Both ends of an auger that gathers sandy sludge run in the same housing, 40 a year. Take the housing's seat on the outside of the bucket as zero, inboard negative. The wall has a 94.3 mm hole and four M8 threads on a 110 mm circle. The housing holds a spherical roller bearing, 40 × 80 × 23 mm, and a two-way shaft seal, 48 × 65 × 8 mm, kept by a circlip. At one end an open cap clamps the bearing, and the shaft runs on through it into an oil-filled chain case; at the other a closed cap covers the bearing, which must float about 2 mm each way. A flat gasket, 0.8 mm thick once squeezed, lies under the housing's flange at the clamped end and under the cap at the floating end. The shaft's collar is 48 mm. Beyond it the auger's 70 mm hub ends at −40 mm on one side and −49 mm on the other. Loads reach 6 kN across and 4.8 kN along the axis. Sand must be kept from the seal.

Bearing and seal must share one axis, so the housing is turned from C45 and both seats are bored in one chucking, from the outside.

The bearing seat is 80 mm and runs from −18 to +8 mm. With the 0.8 mm gasket under the cap, those 26 mm let a 23 mm bearing float 3.8 mm in all at one end, or 1.9 mm each way; at the other they leave 3 mm for the cap's spigot to clamp it. Behind it the 65 mm seal seat ends in a shoulder, with a groove for a 65 mm circlip in front. The 94 mm body leaves 7 mm of wall round the bearing. A flange of 128 × 8 mm has four 9 mm holes, so the cap's screws hold everything.

Two narrow gaps guard the seal. The mouth is 49 mm, 0.5 mm off the collar, and a skirt of 72 mm bore stands 1 mm off the hub. The skirt reaches −54 mm, so it overlaps the hub by 14 mm at one end and 5 mm at the other. Grease between the gaps holds sand back.

The part in FreeCAD (millimetres):

```python
"""Bearing housing."""

import math

import FreeCAD as App
import Part
from FreeCAD import Vector

CLEAR = {3: 3.4, 4: 4.5, 5: 5.5, 6: 6.6, 8: 9, 10: 11, 12: 13.5, 16: 17.5}
CORE_D = 70
COLLAR_D = 48
AUGER_BEARING, AUGER_SEAL, BEARING_IN, SEAL_IN, HOUSING_IN = (40, 80, 23), (48, 65, 8), 18, 33, 37  # 22208 and its seal, which lies between a shoulder and a circlip
HOUSING_MOUTH, SKIRT = COLLAR_D + 1, (CORE_D + 2, 82, 17)  # two narrow gaps with grease between them keep sand from the seal; the skirt over the hub: bore, outside, length
CAP_D, CAP_T, CAP_CIRCLE, HOUSING_D = 128, 8, 110, 94


def polar(r, degrees):
    return r * math.cos(math.radians(degrees)), r * math.sin(math.radians(degrees))


def ring(diameter, count, start=0):
    return [polar(diameter / 2, start + k * 360 / count) for k in range(count)]


def section(*corners):
    """Half section of a round piece about z: (diameter, z) or (diameter, z, chamfer)."""
    spots, points = [Vector(c[0] / 2, 0, c[1]) for c in corners], []
    for k, (spot, corner) in enumerate(zip(spots, corners)):
        if len(corner) < 3:
            points.append(spot)
        else:
            near = spots[k - 1], spots[(k + 1) % len(spots)]
            points += [spot + (p - spot).normalize() * corner[2] for p in near]
    return Part.Face(Part.makePolygon(points + points[:1]))


seal, clip, (bore, outside, length) = AUGER_SEAL[1], AUGER_SEAL[2] - SEAL_IN, SKIRT
skirt = [(HOUSING_MOUTH, -HOUSING_IN), (bore, -HOUSING_IN), (bore, -HOUSING_IN - length, 0.5), (outside, -HOUSING_IN - length, 1), (outside, -HOUSING_IN)]
profile = section(*skirt, (HOUSING_D, -HOUSING_IN, 1), (HOUSING_D, 0), (CAP_D, 0, 0.5), (CAP_D, CAP_T, 0.5), (AUGER_BEARING[1], CAP_T, 1), (AUGER_BEARING[1], -BEARING_IN),
                  (seal, -BEARING_IN, 1), (seal, clip + 2.65), (68, clip + 2.65), (68, clip), (seal, clip), (seal, -SEAL_IN), (58, -SEAL_IN), (58, -SEAL_IN - 1), (HOUSING_MOUTH, -SEAL_IN - 1))  # DIN 472 groove
housing = profile.revolve(Vector(0, 0, 0), Vector(0, 0, 1), 360)
holes = [Part.makeCylinder(CLEAR[8] / 2, CAP_T + 2, Vector(x, y, -1)) for x, y in ring(CAP_CIRCLE, 4, 45)]
housing = housing.cut(holes)

result = housing
Part.show(result)
```
